A mains dimmer sits in an open-topped plastic box inside a lamp's metal foot. I need something to close that box against the earthed steel cover just above it.

Take the box's centre as datum. Its open end measures 63.1 × 47.1 mm with rounded corners, and it stands in an iron pocket of 65.4 × 49.4. The tallest live parts end 1.8 mm below the cover. The box's rim can be set to suit your part. A potentiometer is fixed to the cover at x = −5, y = 0; its 12.5 mm toothed washer must bite bare steel there, and its 16.5 mm body lies 0.8 below the cover.

It has to stay in place while the dimmer is fitted from below, and must not feed a fire. 20,000 a year.

With 1.8 mm between live parts and steel, a moulded lid would use up most of the gap. A film 0.4 mm thick leaves 1.4 mm of air as well as the solid insulation. It is flame-retardant polycarbonate with adhesive on one face, so it goes on the cover first and stays there while the dimmer comes up from below.

The outline is 63.5 × 47.5 mm with 5 mm corners. That covers the box's rim by 0.2 mm all round and still clears the iron pocket by about 1 mm. A 14 mm hole at x = −5 leaves 0.75 mm round the toothed washer, which can then bite the steel. The film reaches over the edge of the potentiometer's body, with 0.4 mm to spare below it.

A flat outline with one round hole suits a steel-rule die, and there are no narrow webs to tear.

The part in CadQuery (millimetres):

```python
"""Insulator lid."""

import cadquery as cq

KNOB_X = -32
BOARD_X = -27
BOARD_L = 58
BOARD_W = 42
CUP_L = BOARD_L + 4.5
CUP_W = BOARD_W + 4.5
CUP_R = 5
LID_L, LID_W, LID_T, LID_HOLE = CUP_L + 1, CUP_W + 1, 0.4, 14  # closes the cup, 1.4 above the tallest part

result = (
    cq.Workplane("XY")
    .box(LID_L, LID_W, LID_T, centered=(True, True, False))
    .edges("|Z")
    .fillet(CUP_R)
    .cut(cq.Workplane("XY").center(KNOB_X - BOARD_X, 0).circle(LID_HOLE / 2).extrude(LID_T))
)
```
